The keypad of a wall-mounted motor drive needs a coloured, wipeable field round its five push keys, which stays put when the hall is hosed down and fingers rub over it. The field lies in a recess of the plastic bezel, 76.4 x 46.9 mm and 0.25 mm deep, with corners of 1.2 mm radius and a 0.2 mm radius along the foot of its walls. From the recess's centre, the 12 x 11 mm key holes lie at x -7 and 7, y -0.75, and at x -14, 0 and 14, y 12.25; 2,000 keypads are made a year.

This is a surface to fill, with no load but rubbing fingers and water. Self-adhesive polyester film 0.25 mm thick comes flush with the bezel, so no edge stands up to be caught. At 76 x 46.5 mm it leaves 0.2 mm all round, which keeps it off the radius at the foot of the recess's walls; lying on that, its edge would lift.

All five keys share one stepped opening, 27 mm wide at the lower row and 41 mm at the upper. Separate windows with the same 0.5 mm side margin would leave strips only 1 mm wide between keys 14 mm apart, too narrow to stick well beside moving keys. The opening stays 0.5 mm outside the key holes at the sides and 1 mm above and below, so a foil stuck slightly askew still clears the keys.

The flat outline is cut on a steel-rule die, a cheap tool that suits 2,000 a year.

CAD program (OpenSCAD, mm):

```openscad
// Key foil.

$fn = 96;

KEYPAD_Z = 562.5;
FOIL_SIZE = [76, 46.5];
FOIL_BAR = 3;
FOIL = 0.25;
FOIL_Z = pair((FOIL_SIZE[1] + FOIL_BAR) / 2, KEYPAD_Z);  // keys, display
KEY_PITCH = [14, 13];
KEYS_Z = 543.5;
KEY_ROWS = pair(KEY_PITCH[1] / 2, KEYS_Z);

function pair(offset, middle = 0) = [middle - offset, middle + offset];

// A rectangle between two pairs of limits.
module patch(us, vs, radius = 0) {
    size = [abs(us[1] - us[0]), abs(vs[1] - vs[0])];
    translate([(us[0] + us[1]) / 2, (vs[0] + vs[1]) / 2])
        if (radius > 0)
            offset(r = radius)
                square([size[0] - 2 * radius, size[1] - 2 * radius], center = true);
        else
            square(size, center = true);
}

module foil() {
    linear_extrude(height = FOIL)
        translate([0, -FOIL_Z[0]])
            difference() {
                patch(pair(FOIL_SIZE[0] / 2), pair(FOIL_SIZE[1] / 2, FOIL_Z[0]), 1);
                for (row = [0, 1])
                    patch(pair((row + 2) * KEY_PITCH[0] / 2 - 0.5),
                          pair(KEY_PITCH[1] / 2, KEY_ROWS[row]));
            }
}

foil();
```
